- The link between shoulder and elbow of a robot arm.
- Each end enters a joint's socket: 92 mm bore, 12.5 mm deep, in a round mouth of 104 mm outside diameter.
- The two mouths face each other 283.3 mm apart.
- Each socket has six radial M4 screws, evenly spaced, 6.5 mm in from the mouth; the first lies 30° from the direction of the joint's axis.
- Three 3 mm cores pass inside from joint to joint, two with 4.5 mm round plugs and one with a plug of 2.8 × 5 mm.
- A 22 mm conduit is strapped along the outside, so no sharp edges there.
- Bending: 100 N m with the loaded arm level, 204 N m at the drive's peak.
- The two joint axes must stay parallel.
- Indoors; light weight matters, as the shoulder lifts it. 50 a year.

A round hollow section suits a link that enters round sockets, is strapped outside and carries leads inside. It is turned from thick 6061-T6 tube, so spigots and waist are one piece with no glued joint at the shoulder.

- The bore is 76.2 mm throughout, ample for the plugs.
- Spigots of 91.96 × 12 mm enter the sockets with 0.04 mm of play. Their walls are almost 8 mm thick and hold the M4 threads. Both rings of threads are cut in one jig, which keeps the joint axes parallel.
- A 2 mm flange of 100 mm diameter sets each spigot's depth and squares the link against the mouth. Its rim stands 9 mm proud of the waist, and the conduit would chafe on a square corner there, so the corner toward the waist is rounded to 1 mm on both flanges.
- Between them the waist is turned down to 82 mm, a 2.9 mm wall, to save weight. A short cone leads into it from each flange.
- The waist is the weakest section: 204,000 N mm over 13,765 mm³ is 15 MPa. At 100 N m it bends by about 0.1 mm over its length, so stiffness is no concern.

The model, in CadQuery:

```python
"""Upper arm tube."""

import cadquery as cq

SHOULDER_X = 135.85
UPPER_ARM = 425
SLIP = 0.04
BRANCH, BRANCH_D, SOCKET, SPIGOT = SHOULDER_X - 65, 104, 92, 12
RADIAL, RADIALS, M = 6.5, 6, 4
UPPER_TUBE, UPPER_TUBE_L = (82, 76.2), UPPER_ARM - 2 * BRANCH


def upper_tube_profile():
    r = UPPER_TUBE[0] / 2
    spigot = SOCKET / 2 - SLIP / 2
    flange = BRANCH_D / 2 - 2
    end = [(spigot - 0.5, -SPIGOT), (spigot, 0.5 - SPIGOT), (spigot, 0), (flange, 0), (flange, 2), (r + 2, 2), (r, 6)]
    bore = [(UPPER_TUBE[1] / 2, UPPER_TUBE_L + SPIGOT), (UPPER_TUBE[1] / 2, -SPIGOT)]
    return end + [(x, UPPER_TUBE_L - z) for x, z in end[::-1]] + bore


def flange_corner(edge):
    return (
        edge.geomType() == "CIRCLE"
        and edge.radius() > BRANCH_D / 2 - 2.1
        and 1 < edge.Center().z < UPPER_TUBE_L - 1
    )


tube = (
    cq.Workplane("XZ")
    .polyline(upper_tube_profile())
    .close()
    .revolve(360, (0, 0, 0), (0, 1, 0))
    .edges()
    .filter(flange_corner)
    .fillet(1)  # the flange's corner is rounded to spare the conduit
)

for z in (-RADIAL, UPPER_TUBE_L + RADIAL):
    screw = cq.Workplane("YZ", origin=(SOCKET / 2, 0, z)).circle(M / 2).extrude(-12)
    for k in range(RADIALS):
        tube = tube.cut(screw.rotate((0, 0, 0), (0, 0, 1), (k + 0.5) * 360 / RADIALS))

result = tube
```
